- Sits between a robot's standard tool face and a tool plate, so that hands can be changed.
- Datum: centre of the tool face; z points outward, x toward its dowel.
- Tool face (ISO 9409-1-50-4-M6): 63 mm across; 31.5 H7 recess, 6 mm deep; four M6 threads on a 50 mm circle at 45°; a 6 mm dowel at x = 25 that stands out 6 mm.
- A lead with a plug that needs a 9 mm hole comes out at x = −9.
- Tool plate: a 31.46 mm boss that seats at z = 14, and a rim at z = 17 with a foam gasket under it, 0.7 mm when pressed. It has four M4 screws at x = ±5.5, y = ±9.5, and a 3.02 mm hole at x = 11, which slips over a 3 mm pin pressed 4 mm deep into the adapter.
- Payload 3 kg; up to 35 N m about z. Splashed milk.
- 400 a year.

Centring and clocking are kept apart. A 31.46 mm pilot, 4 mm high, centres the adapter in the tool face. The dowel gets a slot 7.5 mm long in the radial direction and 6.05 mm wide, so it only clocks and never fights the pilot. If the screws slipped, the dowel would take 35 / 0.025 = 1,400 N, or about 48 MPa on the slot's side. 6061-T6 bears that.

The body is a 62 mm disc, turned from bar, drilled and slotted. It ends at z = 16.3, which gives the gasket its 0.7 mm. The M6 heads sink into 10.5 mm pockets with 8 mm of metal under them. The pockets leave only 0.75 mm at the rim.

On top, a 31.5 mm recess centres the tool plate. The four M4 threads are blind, so nothing leaks past them to the tool face.

The part in CadQuery (millimetres):

```python
"""Tool adapter."""

import cadquery as cq

SLIP = 0.02
EDGE, LEAD_IN = 0.3, 0.5
CLOSE_CLEARANCE = {2.5: 2.7, 3: 3.2, 4: 4.3, 6: 6.4}  # ISO 273, fine
HEAD_BORE = {2.5: (5, 2.7), 3: (5.9, 3.2), 4: (7.4, 4.2), 6: (10.5, 6.5)}  # where a wall leaves no more room: over a close hole, which keeps the head off its wall
PITCH = {2: 0.4, 2.5: 0.45, 3: 0.5, 4: 0.7, 5: 0.8, 6: 1, 8: 1, 14: 1, 16: 1.5, 22: 1}  # fine from M8 on
ISO_RECESS = 31.5
ISO_CIRCLE = 50
ISO_DOWEL = 6
TOOL_LEAD_AT = (-9, 0)
TOOL_LEAD_D = 9  # passes the gripper's plug
ADAPTER_D, ADAPTER_L = 62, 17
DOWEL_SLOT = (7.5, ISO_DOWEL + 0.05, 7)
ADAPTER_TOP = ADAPTER_L - 0.7
PLATE_SEAT, PLATE_SCREWS, PLATE_PIN, PLATE_PIN_AT = 14, (5.5, 9.5), (3, 8), 11
ADAPTER_GRIP = 8  # under the heads of its four screws

pilot = (
    cq.Workplane("XY", origin=(0, 0, -4))
    .circle(ISO_RECESS / 2 - SLIP)
    .extrude(4)
    .faces("<Z").edges().chamfer(LEAD_IN)
)

part = (
    cq.Workplane("XY")
    .circle(ADAPTER_D / 2)
    .extrude(ADAPTER_TOP)
    .faces("<Z").edges().chamfer(LEAD_IN)
    .faces(">Z").edges().chamfer(0.2)
)
recess = cq.Workplane("XY", origin=(0, 0, PLATE_SEAT)).circle(ISO_RECESS / 2).extrude(ADAPTER_L - PLATE_SEAT)
part = (
    part.cut(recess)
    .faces(">Z").edges(cq.selectors.RadiusNthSelector(0)).chamfer(EDGE)
    .union(pilot)
)

# the pilot centres the adapter, so the dowel gets a slot and only clocks it
slot_plane = cq.Workplane("XY", origin=(ISO_CIRCLE / 2, 0, 0))
slot = slot_plane.slot2D(DOWEL_SLOT[0], DOWEL_SLOT[1]).extrude(DOWEL_SLOT[2])
slot_lead_in = (
    cq.Workplane("XY", origin=(ISO_CIRCLE / 2, 0, 0))
    .slot2D(DOWEL_SLOT[0] + 2 * LEAD_IN, DOWEL_SLOT[1] + 2 * LEAD_IN)
    .extrude(2 * LEAD_IN, taper=45)
)
part = part.cut(slot).cut(slot_lead_in)

# screws to the flange
part = (
    part.copyWorkplane(cq.Workplane("XY", origin=(0, 0, ADAPTER_TOP)))
    .polarArray(ISO_CIRCLE / 2, 45, 360, 4)
    .cboreHole(CLOSE_CLEARANCE[6], HEAD_BORE[6][0], ADAPTER_TOP - ADAPTER_GRIP)
)

# tool lead, tapped holes and reamed pin hole in the plate's seat
screw_grid = (2 * PLATE_SCREWS[0], 2 * PLATE_SCREWS[1], 2, 2)
part = (
    part.copyWorkplane(cq.Workplane("XY", origin=(0, 0, PLATE_SEAT)))
    .pushPoints([TOOL_LEAD_AT]).hole(TOOL_LEAD_D)
    .rarray(*screw_grid).hole(4, 10.5)
    .rarray(*screw_grid).hole(4 - PITCH[4], 10.5 + 2 * PITCH[4])
    .pushPoints([(PLATE_PIN_AT, 0)]).hole(PLATE_PIN[0], PLATE_PIN[1] / 2)
    .pushPoints([(PLATE_PIN_AT, 0)]).hole(PLATE_PIN[0] - 0.2, PLATE_PIN[1] / 2 + 0.7)
)

result = part
```
